Each of three hinged doors on a wafer grinder has a stay that stops it at 135°. An arm, 215 mm between centres, pivots on the door's frame. Its other end carries a slider that runs in this part, which is fixed inside the door.

- Datum: the hinge axis, and the door's outer face. The axis lies 13 mm behind that face. With the door shut, the arm's pivot is 150 mm from the hinge toward the latch and 64 mm behind the outer face. The door's skin is 1.9 mm thick.
- The slider's path is straight, parallel to the door and 42 mm behind the outer face. Its centre is 363.9 mm from the hinge with the door shut, and 68.9 mm at 135°.
- Slider: 8 mm shank between a 14 mm flange and a 9.5 mm screw head, 3.8 mm apart.
- The shut door must rest on its own stop, not on the stay.
- Load: 50 N on the widest door, 764 mm from the hinge, acts through the arm at 41.6 mm: 920 N.
- Some spray.
- 120 a year.

A slot guides the slider, and one end of it is the door's stop, so that end sets the dimensions.

The track is an angle of 2.28 mm DC01 sheet, 331 mm long, laser-cut, folded and powder coated after it is welded to the door. The 25 mm leg lies on the skin. The 52 mm leg stands inward and carries the slot, 40.1 mm from the skin, which puts it 42 mm behind the outer face. The sheet fits easily in the slider's 3.8 mm.

The slot is cut 8.5 mm wide for the 8 mm shank. Toward the hinge it ends just where the slider stands at 135°. At the other end it runs 2 mm past the shut position, so the door closes on its own stop.

The width allows for the coat: 0.06 to 0.1 mm of powder on each edge leaves the shank at least 0.3 mm of play. In a slot of 8.2 mm it would have 0.08 mm or none, and the slider could bind. The 9.5 mm screw head still can't pass through.

At the stop, 920 N on 8 × 2.28 mm presses with 50 MPa. Behind that end 15.75 mm of metal remains, against 9.75 mm at the end that takes no load.

The part in OpenSCAD (millimetres):

```openscad
// Stay track. The end of its slot stops the open door.
// x = 0 is the hinge axis, and the door lies toward -x. y runs inward from the back
// of the door's skin, 1.9 behind the outer face. z = 0 is the slotted leg's face toward the arm.

$fn = 96;

SHEET = 1.9;
BRACKET_R = 4;
PIVOT_DEEP = 13;
PIVOT_D = 8;
SLOT_PLAY = 0.5;  // before coating: powder takes up to 0.2
DOOR_SWING = 135;
STAY_L = 215;
STAY_T = 2.28;
STAY_PIVOT = [-150, 64];
STAY_SLOT_IN = 42;
TRACK_W = STAY_SLOT_IN + 10;
TRACK_H = 25;
eps = 0.01;

function arc(c, r, from, to, n = $fn / 4) =
    [for (i = [0:n]) let (a = from + (to - from) * i / n) c + r * [cos(a), sin(a)]];

// Where the stay's slider stands along the door.
function slider_x(swing) =
    let (
        px = STAY_PIVOT[0],
        py = STAY_PIVOT[1] - PIVOT_DEEP,
        x = px * cos(swing) + py * sin(swing),
        y = py * cos(swing) - px * sin(swing)
    )
    x - sqrt(pow(STAY_L, 2) - pow(y + PIVOT_DEEP - STAY_SLOT_IN, 2));

// The section of the folded sheet, with its outer corner at the origin.
module folded(w, h, t, r) {
    bend = [r + t, -r - t];
    polygon(concat(
        [[w, 0]],
        arc(bend, r + t, 90, 180),
        [[0, -h], [t, -h]],
        arc(bend, r, 180, 90),
        [[w, -t]]
    ));
}

shut = slider_x(0) - 2;
wide_open = slider_x(DOOR_SWING) - SLOT_PLAY / 2;

difference() {
    translate([shut - 14, 0, 0])
        rotate([90, 0, 90])
            linear_extrude(wide_open + 20 - (shut - 14))
                folded(TRACK_W, TRACK_H, STAY_T, BRACKET_R);

    // Slot
    hull()
        for (x = [shut, wide_open])
            translate([x, STAY_SLOT_IN - SHEET, -STAY_T - eps])
                cylinder(d = PIVOT_D + SLOT_PLAY, h = STAY_T + 2 * eps);
}
```
